- Shows a switchgear panel's ratings to whoever stands in front of it, and has to stay readable for the panel's life.
- Sits on the flat, painted middle of a steel door, 610 mm wide.
- The door has four holes of 3.3 mm, 100 mm apart across and 65 mm apart in height. Their middle is on the door's centre line, 1479 mm above the floor.
- Below, a circuit diagram's plate ends at 1362 mm. Above, a window can start at 1572 mm.
- No load apart from wiping. Indoors, damp and dusty, -5 to 40 °C.
- 400 a year.

The plate only has to lie flat and stay legible. Stainless 304 is chosen because the room is damp: a scratch, or a chip in the enamel at a hole, won't rust and creep under the lettering's ground. That ground is stove enamel, which stands wiping.

It is cut by laser from 1 mm sheet and tumbled before enamelling, which takes the burr off edges that people wipe over.

The door's holes set the pattern of 100 x 65 mm. With 5 mm beyond each hole's centre the plate becomes 110 x 75 mm, and 3.35 mm of metal remain between hole and edge. The corners have a radius of 3 mm, so that they don't catch a cloth. In height it takes up 1441.5 to 1516.5 mm, well clear of the diagram below and the window above.

The model, in CadQuery:

```python
"""Rating plate."""

import cadquery as cq

RATING_PLATE = (110, 75)
PLATE_RIVET_IN = 5
PLATE_RIVET_HOLE = 3.3

width, height = RATING_PLATE

result = (
    cq.Workplane("XY")
    .box(width, height, 1, centered=(True, True, False))
    .edges("|Z")
    .fillet(3)
    .faces(">Z")
    .workplane(origin=(0, 0, 0))
    .rarray(width - 2 * PLATE_RIVET_IN, height - 2 * PLATE_RIVET_IN, 2, 2)
    .hole(PLATE_RIVET_HOLE)
)
```
